Cables come out of a duct on a backgauge arm, turn a corner and enter the fixed end of a cable chain. That corner lies open to falling scale and to hands. Cover it.

Datum: the chain's first pin, on its middle line; y along the chain away from its moving links, z = 0 at the top face of the chain's end piece.
- The end piece is 54 mm wide and has M5 threads at x = ±12, y = 34.
- The first link, from y = 0 to -46, never moves; the next one does.
- The cables turn in from one side between y = 70 and 112. Left and right arms mirror each other.
- The tray's floor is at z = -34. A duct wall and a tray lip stand 34 mm either side of the middle.

No load but a knock. It comes off whenever a cable is replaced. 400 a year.

The sides must stay open, because the cables enter from the left on one arm and from the right on the other. A roof with one wall folded down at its far end is therefore enough, and the same piece fits both arms.

It is DC01 sheet of 1.52 mm, laser cut, folded once and painted. The roof is 64 mm wide: 5 mm more than the chain on each side, and 2 mm clear of duct and lip. It starts at y = -28, over the link that stands still, so nothing moving can touch it.

The wall's inner face is at y = 120, 8 mm beyond the outermost cable. It hangs down 31 mm and stops 3 mm above the tray, so it doesn't rattle on the floor.

Two 5.5 mm holes use the chain's own threads, and two screws free the whole guard.

The part in CadQuery (millimetres):

```python
"""Chain guard."""

import cadquery as cq

CLEAR = {4: 4.5, 5: 5.5, 6: 6.6, 8: 9, 10: 11}
THIN = 1.52
CHAINS = {
    "Z": dict(pitch=62.5, wide=108, high=54, radius=87, links=22, cheek=4, plate=8, screws=(46, 25)),
    "X": dict(pitch=46, wide=54, high=32, radius=78, links=23, cheek=3, plate=7, screws=(34, 12)),
}
X_CHAIN_FIXED = 300
GUARD_W, GUARD_YS = 64, (272, 420)


def chain_screws(kind, u, v, way=1):
    """The two screws of an end link whose pin lies at v; it reaches along way."""
    back, side = CHAINS[kind]["screws"]
    return [(u + s * side, v + way * back) for s in (-1, 1)]


def make_chain_guard():
    """It covers the cables where they turn into the X chain."""
    rear, front = (y - X_CHAIN_FIXED for y in GUARD_YS)
    bottom = 1 - CHAINS["X"]["high"]
    return (
        cq.Workplane("YZ")
        .polyline([
            (rear, 0), (front, 0), (front, bottom),
            (front + THIN, bottom), (front + THIN, THIN), (rear, THIN),
        ])
        .close()
        .extrude(GUARD_W / 2, both=True)
        .edges("|X").edges(cq.selectors.NearestToPointSelector((0, front, 0)))
        .fillet(THIN)
        .edges("|X").edges(cq.selectors.NearestToPointSelector((0, front + THIN, THIN)))
        .fillet(2 * THIN)
        .faces(">Z").workplane(origin=(0, 0, 0))
        .pushPoints(chain_screws("X", 0, 0))
        .hole(CLEAR[5], THIN)
    )


result = make_chain_guard()
```
